- Job: ends the two water pipes that come down to a jet trencher's swords, carries the block that feeds both swords, and steadies the lower ends of two slide bars.
- Datum: centre of the joint with the block; x across the machine, y toward its leading end.
- Above: two welded aluminium pipes, 75 mm outside and 59 mm bore, at x = ±55.
- Below: the block's top face, 280 x 100 mm, with two 59 mm water ports at x = ±55, M12 threads at x = ±104, y = ±36 and a 1.6 mm compressed gasket.
- Slide bars: 24.9 mm diameter, upright, at x = ±30, y = −127. Together they push up to 2.8 kN along y.
- A crosshead comes down to 47 mm above the joint face.
- Sea water outside, 10 bar inside. Four a year.

One plate can do all three jobs, so I cut it from 20 mm 5083, which holds its strength beside the pipe welds. The sealing part is 236 x 100 mm with two 59 mm ports, so the water meets no step. The bolt holes are 13.5 mm. Their heads stay about 13 mm clear of the pipes, enough for the weld and a spanner.

A tongue 110 mm wide runs out to y = −152 to reach the slide bars. Their thrust lies in the plane of the plate: 1.4 kN on each 25 x 20 mm hole wall is under 3 MPa. The corners where the tongue meets the flange have a 20 mm radius.

The profile is laser-cut. The two 25 mm bar holes are reamed only after the pipes are welded on, spotted through the crosshead, because welding would pull them out of line. They leave the bars 0.1 mm of play. At 20 mm the top face is still 27 mm below the crosshead.

CAD program (build123d, mm):

```python
"""Feed flange. The feed block hangs under it. Its tongue holds the slide bars' feet, in holes that are spotted through the crosshead."""

from build123d import *

HEAVY = 20
CAST_WALL = 8
CROWN_Y = 70
SPIGOT_D = 75
SPIGOT_X = 55
POST_Y = -95
SLIDE_D = 25
SLIDE_X = 30
SLIDE_BACK = 38
SLIDE_FOOT_R = 25
FEED_W = 100
FEED_FLANGE_L, FEED_BOLTS = 236, (208, 72)


def around(circle, count, start=0):
    return [Rot(0, 0, start + 360 * k / count) * Pos(circle / 2, 0, 0) for k in range(count)]


SPIGOT_BORE = SPIGOT_D - 2 * CAST_WALL
FEED_HOLES, FEED_PORTS = GridLocations(*FEED_BOLTS, 2, 2).locations, around(2 * SPIGOT_X, 2)
SLIDE_HOLES = [Pos(side * SLIDE_X, SLIDE_BACK) for side in (1, -1)]  # from the axis of the ram that drives the crosshead
SLIDE_FEET = [Pos(0, POST_Y - CROWN_Y) * hole for hole in SLIDE_HOLES]  # on the feed flange


def feed_face():
    with BuildSketch() as face:
        RectangleRounded(FEED_FLANGE_L, FEED_W, 10)
        with Locations(*FEED_PORTS):
            Circle(SPIGOT_BORE / 2, mode=Mode.SUBTRACT)
        with Locations(*FEED_HOLES):
            Circle(13.5 / 2, mode=Mode.SUBTRACT)
    return face.sketch


with BuildPart() as part:
    with BuildSketch() as plan:
        add(feed_face())
        with Locations((0, -FEED_W / 2)):
            Rectangle(2 * (SLIDE_X + SLIDE_FOOT_R), SLIDE_FOOT_R - SLIDE_FEET[0].position.Y - FEED_W / 2, align=(Align.CENTER, Align.MAX))
        fillet(plan.vertices().filter_by(lambda v: abs(v.X) < FEED_BOLTS[0] / 3 and v.Y < -FEED_BOLTS[1] / 2), 20)
        with Locations(*SLIDE_FEET):
            Circle(SLIDE_D / 2, mode=Mode.SUBTRACT)
    extrude(amount=HEAVY)

result = part.part
```
